- Seals one of two deck covers of a duct robot against fine dust. Sizes for the right half, from the body's middle (x) and front (y).
- The flat cover stands 2 mm above the seats, on four 7 mm spacers at (67, 15), (67, 275), (88, 72) and (88, 218).
- Seats: a side lip from x = 82 to 97; end flanges 24 mm deep from y = 0 and y = 290; the edge of a 2 mm plate from x = 23.5 to 25.5. Behind y = 242 that plate rises past the cover.
- An air slot in the cover, 40 x 5 across the body at (56.5, 150), meets a funnel rim of 47 x 13.
- The cover comes off for service and goes back on.
- 400 a year.

The seats are sheet edges and welded flanges that won't lie quite level, so the seal must be soft. I use closed-cell foam 3 mm thick. The spacers stop the cover at 2 mm, which squeezes it by a third however hard the screws are turned. It is self-adhesive on its upper face, so it stays on the cover when that comes off. Turned over for the left cover, this piece would have its adhesive underneath, so 200 of the 400 are cut to the mirrored outline, again with the adhesive on top.

One piece does all the sealing. Its frame follows the side lip and the end flanges, and an 8 mm web covers the edge of the inner plate. Where that plate rises, from y = 240 back, the foam's edge moves out to x = 25 and presses 0.5 mm against the plate's side. A bridge 17 mm wide lies on the funnel's rim, with a 41 x 6 slot that keeps the foam out of the air.

Two windows are open where nothing lies below. The outline is laser-cut from sheet, with 7 mm holes that fit round the spacers.

The model, in OpenSCAD:

```openscad
// Cover gasket.

$fn = 96;

PLATE = 2;
BODY_W = 194;
BODY_L = 290;
SIDE_X = BODY_W / 2;
SIDE_FLANGE = 15;
END_FLANGE = 24;
CHANNEL_W = 47;
CHANNEL_X = CHANNEL_W / 2;
// cover screws, from the middle and from either end
END_SCREW = [67, 15];
SIDE_SCREW = [88, 72];
COVER_SCREWS = [for (s = [END_SCREW, SIDE_SCREW], y = [s[1], BODY_L - s[1]]) [s[0], y]];
// upper intakes
SLOT_X = 56.5;
SLOT_Y = 150;
SLOT_L = 40;
SLOT_W = 5;
LUG_NOTCH_Y = 240;
GASKET = 3;        // free thickness, squeezed by a third
GASKET_WEB = 6;    // width beyond the inner plate and beside the cover's slot
GASKET_LAP = 0.5;  // what presses on the plate's side
STOP_D = 7;

notch = CHANNEL_X + PLATE - GASKET_LAP;
inner = CHANNEL_X + GASKET_WEB + 2;
outer = SIDE_X - SIDE_FLANGE;
bridge = SLOT_W / 2 + GASKET_WEB;

module rounded_rect(from, to, r) {
    translate(from + [r, r])
        offset(r = r)
            square(to - from - 2 * [r, r]);
}

module slot(length, width) {
    hull()
        for (side = [-1, 1])
            translate([side * (length - width) / 2, 0])
                circle(d = width);
}

linear_extrude(height = GASKET, center = true)
    difference() {
        polygon([
            [CHANNEL_X, 1],
            [SIDE_X - 1, 1],
            [SIDE_X - 1, BODY_L - 1],
            [notch, BODY_L - 1],
            [notch, LUG_NOTCH_Y],
            [CHANNEL_X, LUG_NOTCH_Y]
        ]);
        for (span = [[END_FLANGE, SLOT_Y - bridge], [SLOT_Y + bridge, BODY_L - END_FLANGE]])
            rounded_rect([inner, span[0]], [outer, span[1]], 3);
        for (p = COVER_SCREWS)
            translate(p)
                circle(d = STOP_D);
        translate([SLOT_X, SLOT_Y])
            slot(SLOT_L + 1, SLOT_W + 1);
    }
```
